An acetal impeller has to be driven by a steel shaft, and the plastic cannot take the key. Design the piece between them.

Datum: the lower face of a retaining ring on the shaft, z down. The shaft is Ø11.97 and ends at z 15.8. A 4 × 4 × 10 key sits with its middle at z 8 and stands 1.5 mm out. An M5 end screw with a Ø15 washer pulls everything up against the ring.

The impeller's backplate lies from z 0 to 4, with a Ø24 bore. Four countersunk M4 × 10 screws come down through it on a 38 mm circle, 45° from the key. Its vanes hang below, outside radius 36. A grille lies at z 23; the washer and screw head need 4.7 mm.

Peak torque 3 N m, 1,400 rpm, up to 240 N of pull downward. Immersed in the sea. Ten a year.

The key presses with 3 N m / 6 mm = 500 N on a flank 1.5 mm high and 6 mm long between its round ends: 56 MPa. That is close to the yield of acetal but easy for 6061-T6, which is also light and can be anodised. In the sea the steel would eat into it wherever that coat is worn through, so shaft and key go in with jointing compound, and the screws with a sealing thread locker.

A 23.95 mm pilot, 4 mm high, centres the backplate. Below it lies a Ø48 flange, well inside the vanes. It sits on the side to which the impeller is pulled, so the 240 N press the plate onto it and do not load the screws. The flange is 6 mm thick, which is what an M4 × 10 has left after the backplate.

A Ø20 boss runs on to 16 mm. That is 0.2 mm past the shaft's end, so the washer clamps the hub and not the shaft. Over the 1.8 mm keyway 2.2 mm of wall remain.

Pilot, face and bore are turned in one chucking, so that the impeller runs true. The keyway is broached.

The part in build123d (millimetres):

```python
"""Impeller hub. The key and the end screw bear on it. The impeller sits on its pilot, and the suction draws the backplate onto its flange."""

import math
from build123d import *

UP = (0, 0, 1)
PITCH = {2: 0.4, 2.5: 0.45, 3: 0.5, 4: 0.7, 5: 0.8, 6: 1, 10: 1, 12: 1.5, 14: 1, 16: 1.5, 20: 1, 25: 1.5}
EDGE = 0.5  # lead-in chamfer of turned pieces
BEARING_BORE = 12
HUB_KEY = (4, 10, 2.5, 1.8)  # DIN 6885 A: width, length, depth in shaft and in hub
HUB_L = 16
IMPELLER_BACK = 4
IMPELLER_BORE = 24
IMPELLER_FLANGE_D, IMPELLER_FLANGE_T, IMPELLER_BOSS_D, IMPELLER_PCD = 48, 6, 20, 38  # its metal hub


def polar(radius, angle):
    return radius * math.cos(math.radians(angle)), radius * math.sin(math.radians(angle))


def circle_of(radius, count, start=0):
    return [polar(radius, start + k * 360 / count) for k in range(count)]


def plain(at, along, d, depth, **more):
    return dict(at=at, along=along, d=d, depth=depth, **more)


def tapped_through(at, along, size, thickness):
    return plain(at, along, size - PITCH[size], thickness, tap=size, tap_depth=thickness)


def drill(holes):
    """Sinks the holes into the part that is being built."""
    start = (Align.CENTER, Align.CENTER, Align.MIN)
    for hole in holes:
        with Locations(Plane(hole["at"], z_dir=hole["along"])):
            Cylinder(hole.get("ream", hole["d"]) / 2, hole["depth"], align=start, mode=Mode.SUBTRACT)
            if "tap" in hole:
                Cylinder(hole["tap"] / 2, hole["tap_depth"], align=start, mode=Mode.SUBTRACT)
            if "countersink" in hole:
                Cone(hole["countersink"] / 2, 0, hole["countersink"] / 2, align=start, mode=Mode.SUBTRACT)
            if "lead_in" in hole:
                Cone(hole["lead_in"] / 2, 0, hole["lead_in"] / 2 / math.tan(math.radians(30)), align=start, mode=Mode.SUBTRACT)


def stepped(start, *steps, bore=False, edge=EDGE, open_ends=(True, True)):
    """Points (diameter, z) of a shaft or bore whose steps are (diameter, end); the edges that stand out are chamfered."""
    way, points = 1 if bore else -1, []
    for k, (d, end) in enumerate(steps):
        before = way * (steps[k - 1][0] - d) / 2 if k else 4 * edge * open_ends[0]
        after = way * (steps[k + 1][0] - d) / 2 if k + 1 < len(steps) else 4 * edge * open_ends[1]
        first, last = (min(edge, rise / 4, (end - start) / 4) if rise > 0.4 else 0 for rise in (before, after))
        points += [(d + 2 * way * first, start), (d, start + first)] if first else [(d, start)]
        points += [(d, end - last), (d + 2 * way * last, end)] if last else [(d, end)]
        start = end
    return points


def section(outside, inside=(), grooves=()):
    """Half the section of a turned piece. Grooves are (root diameter, mouth diameter, start, width)."""
    inside = inside or [(0, outside[0][1]), (0, outside[-1][1])]
    with BuildSketch(Plane.XZ) as half:
        Polygon(*[(d / 2, z) for d, z in [*outside, *reversed(inside)]], align=None)
        for root, mouth, start, width in grooves:
            with Locations(((root + mouth) / 4, start + width / 2)):
                Rectangle(abs(root - mouth) / 2, width, mode=Mode.SUBTRACT)
    return half.sketch


def hub_keyway(bore, key):
    """A broached keyway toward +x."""
    with BuildSketch() as way:
        Rectangle(bore / 2 + key[3], key[0], align=(Align.MIN, Align.CENTER))
    return way.sketch


HUB_INSIDE = stepped(0, (BEARING_BORE, HUB_L), bore=True, edge=0.3)
IMPELLER_SCREW_POINTS = circle_of(IMPELLER_PCD / 2, 4, 45)
IMPELLER_HUB_OUTSIDE = stepped(0, (IMPELLER_BORE - 0.05, IMPELLER_BACK), (IMPELLER_FLANGE_D, IMPELLER_BACK + IMPELLER_FLANGE_T), (IMPELLER_BOSS_D, HUB_L))
IMPELLER_HUB_HOLES = [tapped_through((x, y, IMPELLER_BACK), UP, 4, IMPELLER_FLANGE_T) for x, y in IMPELLER_SCREW_POINTS]

with BuildPart() as hub:
    revolve(section(IMPELLER_HUB_OUTSIDE, HUB_INSIDE), Axis.Z)
    extrude(hub_keyway(BEARING_BORE, HUB_KEY), HUB_L, mode=Mode.SUBTRACT)
    drill(IMPELLER_HUB_HOLES)

result = hub.part
```
